Please draw the ring that locks a pair of screw bearings in their housing. The bearings are 15 × 32 × 9 mm, and the ring may press only on the last one's outer ring. Measured from that bearing's face:

- the housing is threaded M35 × 1.5 from the face outward;
- a lock nut 25 mm across turns with the screw, right in the middle;
- a motor housing's spigot closes the mouth 6 mm out.

The screw can push outward with 1,200 N at peak. The ring is tightened from the open end before the motor housing goes on. Each machine has two, which makes 20 a year.

A threaded ring is lathe work, and I choose C45 steel because its slots must stand up to a spanner. It is blackened against rust.

The 27 mm bore leaves 1 mm all round the turning lock nut. Between that bore and the bearing's 32 mm outside there is a pressing face of 230 mm², so 1,200 N is only about 5 MPa.

The ring is 5 mm long, about three turns of thread, and ends 1 mm short of the motor housing's spigot. The thread hardly feels the load at this diameter.

The lock nut fills the middle, so an ordinary key cannot turn the ring. A slot 4 mm wide and 2 mm deep runs across its outer face, and a tube spanner reaches over the nut into both halves. A 1 mm chamfer on the bearing side starts the fine thread. The core of the housing's thread is only 33.4 mm across, and a 0.7 mm chamfer would leave the front at 33.6 mm, 0.2 mm too wide to enter. With 1 mm the front is 33 mm across and still covers the bearing's 32 mm.

The part in CadQuery (millimetres):

```python
"""Clamp ring."""

import cadquery as cq

THREAD_LEAD_IN = 1  # the front must enter the 33.4 mm core of the housing's thread
BEARING_LIP_D = 27
RING_NUT_L, RING_NUT_SLOT, CLAMP_THREAD = 5, (4, 2), (35, 1.5)  # ring nuts clamp the outer rings of the thrust bearings

d = CLAMP_THREAD[0]
bore = BEARING_LIP_D

nut = (
    cq.Workplane("XZ")
    .polyline([
        (bore / 2, 0),
        (d / 2 - THREAD_LEAD_IN, 0),
        (d / 2, THREAD_LEAD_IN),
        (d / 2, RING_NUT_L),
        (bore / 2, RING_NUT_L),
    ])
    .close()
    .revolve(360, (0, 0), (0, 1))
    .faces(">Z")
    .workplane(origin=(0, 0, 0))
    .rect(2 * d, RING_NUT_SLOT[0])
    .cutBlind(-RING_NUT_SLOT[1])
)

result = nut
```
